All positions run outward from the end face of a copper terminal in a gas-filled breaker pole.
- Job: carry 1250 A, and 79 kA at a fault's peak, from that terminal to a plug-in contact, and close the terminal's bore gas-tight.
- Terminal: 44 mm outside, M33 x 1.5 to 20.5 mm deep, then a relief. A smooth 30 mm bore runs from 25.5 to 39 mm deep. A screw head, 18 mm across, stands in it with its top 24 mm deep.
- Seal: O-ring 24 x 3.5, in the smooth bore.
- Plug-in contact: grips the last 15 mm of a 35 mm diameter that ends at 209.5 mm; M8 tapped in the end.
- An insulating cover slides on later. Its bore narrows from 46 mm at 4.5 mm to 37 mm at 187.5 mm.
- Fault force: 4.5 N per mm of length, sideways.
- Tightened to 150 Nm. 3,000 a year.

The 35 mm contact size already gives 962 mm², or 1.3 A/mm², so the joint matters more than the bar. I turn the arm from drawn copper and silver it.

A 42 mm shoulder lands on the terminal with about 490 mm². At 150 Nm the thread pulls with roughly 150 / (0.2 × 0.033) = 23 kN, which presses the joint at 46 MPa. Two flats, 36 mm across, take the spanner at the root, where the cover still clears them.

Beyond the thread, a 29.9 mm nose carries the O-ring in a groove 4.8 mm wide, squeezed 23%. A hollow, 20 mm wide and 10 mm deep, fits over the screw head with 1 mm to spare.

With no support at the tip, the fault force bends the root with 100 Nm. That is 35 MPa at the 30.8 mm thread relief. The tip has its M8 hole and two 6 mm holes for a pin spanner.

The model, in build123d:

```python
"""Lower arm."""

from build123d import *

def groove(d, floor, z, width):
    return [(d, z), (floor, z), (floor, z + width), (d, z + width)]


SEAT_X = (45.5, 43)
CORD_DEPTH = 2.7
CORD_WIDTH = 4.8
TIP_X, ARM_D = 308, 35  # TIP_X and SEAT_X run from the pole's axis; the plug-in contact grips ARM_D
TERMINAL_L = 53
ARM_THREAD = 33
ARM_SPIGOT = 22
SPIGOT = 14
RELIEF = 3
BOLT_ROOM = 30
ARM_L = [TIP_X - x - TERMINAL_L for x in SEAT_X]
ROOT_D, ROOT_L, ROOT_AF, ROOT_FLATS = 42, 16, 36, (4, 20)  # tightened to 150 Nm by its flats
NOSE_D, NOSE_Z, HOLLOW_D, HOLLOW_DEPTH = BOLT_ROOM - 0.1, -33, 20, 10  # the nose covers the screw's head and seals the terminal
NOSE_CORD_Z = NOSE_Z + 1.5
TIP_THREAD, TIP_DEPTH = 8, 20
SPANNER_D, SPANNER_DEPTH, SPANNER_R, SPANNER_ANGLE = 6, 8, 11, 27
CORE = {3: 2.5, 6: 5, 8: 6.8, 12: 10.2}  # tap drills


def spigot(thread, length=SPIGOT):
    """Threaded end with lead-in and relief, under a shoulder at z = 0."""
    return [(thread - 2, -length), (thread, 1 - length), (thread, -RELIEF), (thread - 2.2, -RELIEF), (thread - 2.2, 0)]


ARM_ROOT = [(NOSE_D - 1, NOSE_Z), (NOSE_D, NOSE_Z + 0.5), *groove(NOSE_D, BOLT_ROOM - 2 * CORD_DEPTH, NOSE_CORD_Z, CORD_WIDTH), (NOSE_D, -ARM_SPIGOT),
            *spigot(ARM_THREAD, ARM_SPIGOT), (ROOT_D - 0.6, 0), (ROOT_D, 0.3)]
ARM_SHANKS = [[(ROOT_D, ROOT_L), (ARM_D, ROOT_FLATS[1], 4), (ARM_D, length, 2)] for length in ARM_L]
UP = (Align.CENTER, Align.CENTER, Align.MIN)
DOWN = (Align.CENTER, Align.CENTER, Align.MAX)
OUTWARD = (Align.MIN, Align.CENTER, Align.MIN)


def outline(rows):
    """A face through the rows' corners, rounded where a row gives a radius."""
    with BuildSketch() as face:
        with BuildLine():
            Polyline(*[row[:2] for row in rows], close=True)
        make_face()
        for u, v, radius in (row for row in rows if len(row) == 3):
            fillet(face.vertices().sort_by_distance((u, v, 0))[0], radius)
    return face.sketch


def section(outside, inside=()):
    """Half section of a turned piece; solid if it has no inside."""
    inside = inside or [(0, outside[0][1]), (0, outside[-1][1])]
    return Plane.XZ * outline([(d / 2, *rest) for d, *rest in [*outside, *inside[::-1]]])


def drilled(d, depth):
    """The room of a blind hole under z = 0, with the drill's point."""
    with BuildPart() as hole:
        revolve(Plane.XZ * outline([(0, 0), (0, -depth - 0.3 * d), (d / 2, -depth), (d / 2, 0)]), Axis.Z)
    return hole.part


def core_depth(thread, depth):
    return depth + thread / 4 + 0.2


def tapped(thread, depth):
    with BuildPart() as hole:
        add(drilled(CORE[thread], core_depth(thread, depth)))
        Cylinder(thread / 2, depth, align=DOWN)
    return hole.part


n = 0
spanner_holes = [place * drilled(SPANNER_D, SPANNER_DEPTH) for place in PolarLocations(SPANNER_R, 2, -SPANNER_ANGLE)]

with BuildPart() as bar:
    revolve(section(ARM_ROOT + ARM_SHANKS[n]), Axis.Z)
    with Locations((0, 0, NOSE_Z)):
        Cylinder(HOLLOW_D / 2, HOLLOW_DEPTH, align=UP, mode=Mode.SUBTRACT)
    with Locations((0, 0, ROOT_FLATS[0])), PolarLocations(ROOT_AF / 2, 2):
        Box(ROOT_D, ROOT_D, ROOT_D, align=OUTWARD, mode=Mode.SUBTRACT)
    add([Pos(0, 0, ARM_L[n]) * hole for hole in (tapped(TIP_THREAD, TIP_DEPTH), *spanner_holes)], mode=Mode.SUBTRACT)

result = bar.part
```
